- Hangs a radar altimeter under the front edge of a drone's battery box.
- Datum: the middle of the floor's front edge, on its underside; y to the rear, z up.
- Floor: 2 mm sheet, 3.4 mm holes at (±44, 12). M3 x 8 screws come down from inside and end at z = -6. There is no access above once the batteries are in.
- Radar: 130 g, 110 mm wide, 56 mm deep, 30 mm high. Its front face stands at y = 2 and its top at z = -7, with M3 threads in the front at x = ±44, z = -12.
- It must look straight down with nothing below it.
- Vibration from the rotors; up to 12 g in a hard landing.
- Spray and dust. 60 a year.

At 12 g the radar weighs only 15 N, so stiffness and access decide the shape. A single angle of 2 mm sheet does it: one leg lies under the floor, the other hangs in front of the radar.

I take 5052 because it bends well at an inside radius of 2 mm, equal to its thickness. Laser cutting and one bend need no tooling for 60 a year.

The bracket is 120 mm wide. Its front leg is 37 mm high and ends level with the radar's underside, so it shields the case and leaves the view down open. Two 3.4 mm holes let screws in from the front, where a key reaches them.

The top leg is 22 mm deep. Its two 4.2 mm holes take pressed-in M3 nuts, so the floor's screws can be driven from inside the box without holding a nut below. The nuts fit in the gap above the radar.

The part in CadQuery (millimetres):

```python
"""Radar bracket. An angle under the front edge of the floor."""

import cadquery as cq

CLEAR = {3: 3.4, 4: 4.5, 5: 5.5, 6: 6.6}  # ISO 273 medium
WALL_BEND = 2
CLINCH_HOLE = 4.2
PANEL_T = 2
BRACKET_W, BRACKET_H, BRACKET_L, BRACKET_SCREW_X, BRACKET_SCREW_Y, BRACKET_SCREW_Z = 120, 37, 22, 44, 12, -12

bracket = (
    cq.Workplane("YZ")
    .polyline([(0, 0), (0, -BRACKET_H), (PANEL_T, -BRACKET_H), (PANEL_T, -PANEL_T), (BRACKET_L, -PANEL_T), (BRACKET_L, 0)])
    .close()
    .extrude(BRACKET_W / 2, both=True)
)
bracket = bracket.edges(cq.selectors.NearestToPointSelector((0, PANEL_T, -PANEL_T))).fillet(WALL_BEND)
bracket = bracket.edges(cq.selectors.NearestToPointSelector((0, 0, 0))).fillet(WALL_BEND + PANEL_T)

bracket = (
    bracket.copyWorkplane(cq.Workplane("XY"))
    .pushPoints([(x, BRACKET_SCREW_Y) for x in (-BRACKET_SCREW_X, BRACKET_SCREW_X)])
    .hole(CLINCH_HOLE)
)
bracket = (
    bracket.copyWorkplane(cq.Workplane("XZ"))
    .pushPoints([(x, BRACKET_SCREW_Z) for x in (-BRACKET_SCREW_X, BRACKET_SCREW_X)])
    .hole(CLEAR[3])
)

result = bracket
```
